Inside an ion pump, a pack of earthed steel cells, 24 mm high, must be held at mid-height in a drawn cup, and this part does so on two opposite sides, 3,000 a year. From the pack's centre, the cells end at x 42.4, the cup's floor lies at z -26.5, and its inside is 126 x 112 mm with 18.5 mm corners and a 7.5 mm radius round the floor. Insulators for a live frame are fixed to the part by M3 screws at y +-19; live cathodes pass below the cells, reaching y +-38 at this x and slanting out to y +-50 at x 27, and need 3.5 mm of vacuum. The whole element weighs under 0.5 kg, and it is baked at 350 °C.

One strip of 1 mm 304, laser cut and bent, holds the cells, the insulators and the distance to the cup. It is 24 mm wide like the cells, so it can be tacked to them at both rims.

Two stilts, 5 mm wide, reach 26.5 mm down from the middle and stand on the floor. They sit at y +-45.5, where they stay 3.9 mm clear of the live cathodes' slanting edges.

At y +-50.5 the strip turns outward into wings about 15 mm long. Their ends stop 0.1 mm short of the cup's rounded corners, so the element centres itself as it is lowered in and the tack welds have almost no gap to fill. Thin wings also give a little if a cup comes out tight. The inside bend radius equals the thickness, and 3.4 mm holes take the insulators' screws.

The part in CadQuery (millimetres):

```python
"""Screen. x = 0 is the face that touches the cells, and -x points outward to the cup; y is up, and z is the brief's y."""

from math import cos, radians, sin
import cadquery as cq

BODY_W, BODY_L, BODY_H, BODY_R = 131, 117, 58, 21
WALL = 2.5
CELL_D = 19
CELL_L = 24
COLUMN = CELL_D * sin(radians(60))
SCREEN_X = 2 * COLUMN + CELL_D / 2
SCREEN_T, SCREEN_PLAY, STILT_Y, STILT_W = 1, 0.1, 45.5, 5
STILT_L = BODY_H / 2 - WALL
CORNER_IN = BODY_R - (BODY_R - WALL - SCREEN_PLAY) * cos(radians(45))
WING_X, WING_Y = BODY_W / 2 - CORNER_IN, BODY_L / 2 - CORNER_IN  # the screens' wings end in the middle of the cup's corners
POST_Y = CELL_D
SCREW_HOLE = 3.4


def channel(low, high, leg, t, width):
    """A bent channel with its back on x = 0 and its legs toward -x, from outside sizes."""
    middle = (low + high) / 2
    outside = (
        cq.Workplane("XY")
        .box(leg, width, high - low, centered=(False, True, True))
        .edges("|Y and >X")
        .fillet(2 * t)
    )
    inside = (
        cq.Workplane("XY")
        .box(leg - t, width, high - low - 2 * t, centered=(False, True, True))
        .edges("|Y and >X")
        .fillet(t)
    )
    return outside.cut(inside).translate((-leg, 0, middle))


screen = (
    channel(-WING_Y, WING_Y, WING_X - SCREEN_X, SCREEN_T, CELL_L)
    .faces(">X")
    .workplane(origin=(0, 0, 0))
    .pushPoints([(0, POST_Y), (0, -POST_Y)])
    .hole(SCREW_HOLE)
)

# two stilts stand on the cup's floor, and two wings centre it between the corners, and give if the cup is tight
stilts = (
    cq.Workplane("XZ")
    .pushPoints([(-SCREEN_T / 2, STILT_Y), (-SCREEN_T / 2, -STILT_Y)])
    .rect(SCREEN_T, STILT_W)
    .extrude(STILT_L)
)

result = screen.union(stilts)
```
